A removable cover over a drone's electronics has to carry two antennas and the fuel filler. Take the front edge of the cover, on the centreline, as zero, and measure aft. The cover lies in the belly; left and right are the drone's own, as it flies.

- Opening: 183.8 x 130.8 mm, corners 12.4 mm, starting 0.4 mm ahead of zero. The cover lies flush with the hull, which is nearly flat in the middle, falls away at the sides and narrows slightly aft.
- M3 inserts in the hull: at 7 mm, 18 mm to each side; at 139 mm, 40 mm to each side.
- Antennas: at 102 mm, 50 mm to each side, leaning out 24°. Each has a 14 mm base, an M6 stud and 96 mm of length.
- Filler valve: at 36 mm, 44 mm right, thread M12 x 1, flange 24 mm.
- A 3 mm latch lever moves 48 to 51 mm left. Where it passes the cover, it comes as far back as 5.4 mm.
- A ledge, a frame and a ring in the hull lie under the cover. What hangs below it has to stay 14 to 124 mm aft and within 58 mm to each side.

Wind and launch put some 3 N on each antenna. It sees rain and petrol drips. Yearly need: 60.

Loads are small, but the cover has to follow a curved hull and hold three fittings at different angles. At 60 a year I sinter it from PA12 and paint it, so the seats come with the part.

The wall is 1.4 mm and follows the hull. The outline is 183 x 130 mm, which leaves 0.4 mm round the edge.

Each antenna stands on a 16 mm boss that leans out 24° with it. The stud passes through 11 mm of material, so a nut inside clamps a firm seat instead of the thin wall. The 3 N at mid-length make only about 0.15 N m there. The filler has a 25 mm boss, 4.5 mm deep, with a 12.4 mm hole.

Four 3.4 mm holes pass the M3 screws. A 7 mm notch in the front edge clears the latch lever. The wall round the left antenna stays plain. A rounded blister there, 92 mm long, would house nothing: solid and up to 16 mm thick, it would be some 25 g of dead weight, and a lump that can warp the thin wall as it cools. The left antenna's boss stands without it, as the right one does.

The part in CadQuery (millimetres):

```python
"""Antenna hatch. The brief's zero is at x = 282; x runs aft, z points out of the belly, and the drone's right is -y."""

import math
import cadquery as cq

RIGHT, LEFT = SIDES = (-1, 1)
WALL = 1.4
PARTING = 234  # seam between the shell halves
LEAN = 0.03  # draft on each side of the seam
HULL = [  # x, half width, bottom, top, widest line, fullness above and below it
    (-616, 9, 255, 275, 265, 2, 2),
    (-602, 25, 241, 297, 261, 2, 2),
    (-570, 49, 219, 320, 248, 2.4, 2),
    (-530, 71, 194, 335, PARTING, 3.1, 2),
    (-420, 105, 148, 345, PARTING, 4.4, 2.2),
    (-330, 114, 135, 346, PARTING, 5, 2.5),
    (-265, 114, 137, 345, PARTING, 4.7, 2.8),
    (-205, 112, 145, 338, PARTING, 3.9, 3.5),
    (-155, 110, 152, 330, PARTING, 3.6, 4.6),
    (290, 110, 152, 330, PARTING, 3.6, 4.6),
    (450, 105, 152, 330, PARTING, 3.4, 4.6),
    (560, 100, 148, 326, PARTING, 3.2, 4.6),
    (665, 94, 145, 319, PARTING, 3, 4.8),
    (830, 85, 147, 302, PARTING, 2.7, 4.8),
]
TAIL_SEAM = 430
RING_AHEAD = 18
HATCH_FRONT, HATCH_REAR, HATCH_WIDTH, HATCH_CORNER, HATCH_LAP = 282, 465, 130, 12, 7
STUB_X = 384
STUB_Y = 50
STUB_LEAN = 24
STUB_D = 14
STUB_SEAT = 4
FILLER_X, FILLER_Y = 318, -44
LATCH_X = 290
LATCH_Y = 48
LATCH_THICK = 3
LATCH_SLOT = 7


def blend(rows, x):
    """The row at x, on smooth curves that pass through the given rows and never overshoot them."""
    k = min(max(sum(row[0] <= x for row in rows) - 1, 0), len(rows) - 2)
    step = rows[k + 1][0] - rows[k][0]
    t = (x - rows[k][0]) / step

    def rate(j, i):
        j = min(max(j, 0), len(rows) - 2)
        return (rows[j + 1][i] - rows[j][i]) / (rows[j + 1][0] - rows[j][0])

    def slope(j, i):
        before, after = rate(j - 1, i), rate(j, i)
        return step * 2 * before * after / (before + after) if before * after > 0 else 0

    return [(1 + 2 * t) * (1 - t) ** 2 * rows[k][i] + t * (1 - t) ** 2 * slope(k, i)
            + t * t * (3 - 2 * t) * rows[k + 1][i] + t * t * (t - 1) * slope(k + 1, i) for i in range(1, len(rows[0]))]


def steps(start, end, count):
    return [start + (end - start) * k / count for k in range(count + 1)]


def facing(point, normal, x=(1, 0, 0)):
    """A place at the point, with z along the normal and x as near to the given one as it can be."""
    normal, x = normal.normalized(), cq.Vector(x)
    return cq.Location(cq.Plane(point, x - normal * x.dot(normal), normal))


def hull_row(x, inset):
    width, _, top, mid, above, _ = blend(HULL, x)
    depth = [inset * math.hypot(1, b - a) for a, b in zip(blend(HULL, x - 0.5), blend(HULL, x + 0.5))]
    return width - depth[0], top - depth[2], mid, above


def oval(angle, fullness):
    across, up = math.cos(math.radians(angle)), math.sin(math.radians(angle))
    reach = (abs(across) ** fullness + abs(up) ** fullness) ** (-1 / fullness)
    return across * reach, up * reach


def hull_point(x, angle, inset=0):
    width, top, mid, above = hull_row(x, inset)
    across, up = oval(angle, above)
    high = (top - mid) * up
    return cq.Vector(x, (width - LEAN * abs(high)) * across, mid + high)


def hull_arch(x, inset):
    """The upper half of a section."""
    points = [hull_point(x, angle, inset) for angle in steps(0, 180, 20)]
    pace = abs(points[1].z - points[0].z)
    return cq.Edge.makeSpline(
        points,
        tangents=[cq.Vector(0, -LEAN, 1) * pace, cq.Vector(0, -LEAN, -1) * pace],
        parameters=list(range(21)),
        scale=False,
    )


def hull_section(x, inset=0, past=0):
    arch = hull_arch(x, inset)
    first, last = arch.startPoint(), arch.endPoint()
    skirt = [last + cq.Vector(0, -LEAN, -1) * past, first + cq.Vector(0, LEAN, -1) * past] if past else []
    return cq.Wire.assembleEdges([arch, *cq.Wire.makePolygon([last, *skirt, first]).Edges()])


def hull(start, end, inset=0, past=0):
    """The upper half of the fuselage between two stations, less the inset all round; it reaches past the seam."""
    stations = steps(start, end, max(round((end - start) / 22), 3))
    return cq.Workplane(obj=cq.Solid.makeLoft([hull_section(x, inset, past) for x in stations]))


def on_hull(x, angle):
    """A place on the outside of the fuselage, with z pointing out."""
    around = hull_point(x, angle + 0.2) - hull_point(x, angle - 0.2)
    along = hull_point(x + 0.5, angle) - hull_point(x - 0.5, angle)
    return facing(hull_point(x, angle), around.cross(along))


def solve(falling, low, high):
    """Where a falling function passes zero."""
    for _ in range(30):
        middle = (low + high) / 2
        low, high = (middle, high) if falling(middle) > 0 else (low, middle)
    return low


def on_belly(x, y):
    return on_hull(x, solve(lambda angle: hull_point(x, angle).y - y, 1, 179))


def peg(places, diameter, low, high):
    """A cylinder along z of each place, for a hole or a boss."""
    pin = cq.Solid.makeCylinder(diameter / 2, high - low, cq.Vector(0, 0, low))
    return cq.Workplane().newObject([pin.moved(place) for place in places])


HATCH_SCREWS = [on_belly(x, side * y) for x, y in ((HATCH_FRONT + HATCH_LAP, 18), (TAIL_SEAM - RING_AHEAD / 2, 40)) for side in SIDES]
STUBS = [
    cq.Location(on_belly(STUB_X, side * STUB_Y).toTuple()[0])
    * cq.Location((0, 0, 0), (1, 0, 0), -side * STUB_LEAN)
    * cq.Location((0, 0, STUB_SEAT))
    for side in SIDES
]
FILLER = on_belly(FILLER_X, FILLER_Y) * cq.Location((0, 0, 0.5))


def raised(x, y, length, width, low=PARTING - 5, high=400):
    """A rectangle seen from above, as an upright prism."""
    return cq.Workplane("XY", origin=(x, y, low)).rect(length, width).extrude(high - low)


hatch_outline = (
    raised((HATCH_FRONT + HATCH_REAR) / 2, 0, HATCH_REAR - HATCH_FRONT, HATCH_WIDTH)
    .edges("|Z")
    .fillet(HATCH_CORNER)
)
latch_slot = raised(LATCH_X - 26, LATCH_Y + LATCH_THICK / 2, 52, LATCH_SLOT)

STUB_GRIP, FILLER_GRIP = 11, 4.5

start, end = HATCH_FRONT - 4, HATCH_REAR + 4
result = (
    hull(start, end)
    .intersect(hatch_outline)
    .cut(hull(start - 2, end + 2, WALL, 2))
    .union(peg(STUBS, STUB_D + 2, -STUB_GRIP, 0))
    .cut(peg(STUBS, STUB_D + 0.6, 0, 30))
    .cut(peg(STUBS, 6.4, -STUB_GRIP, 0))
    .union(peg([FILLER], 25, -FILLER_GRIP, 0))
    .cut(peg([FILLER], 12.4, -FILLER_GRIP, 0))
    .cut(peg(HATCH_SCREWS, 3.4, -4, 1))
    .cut(latch_slot)
)
```
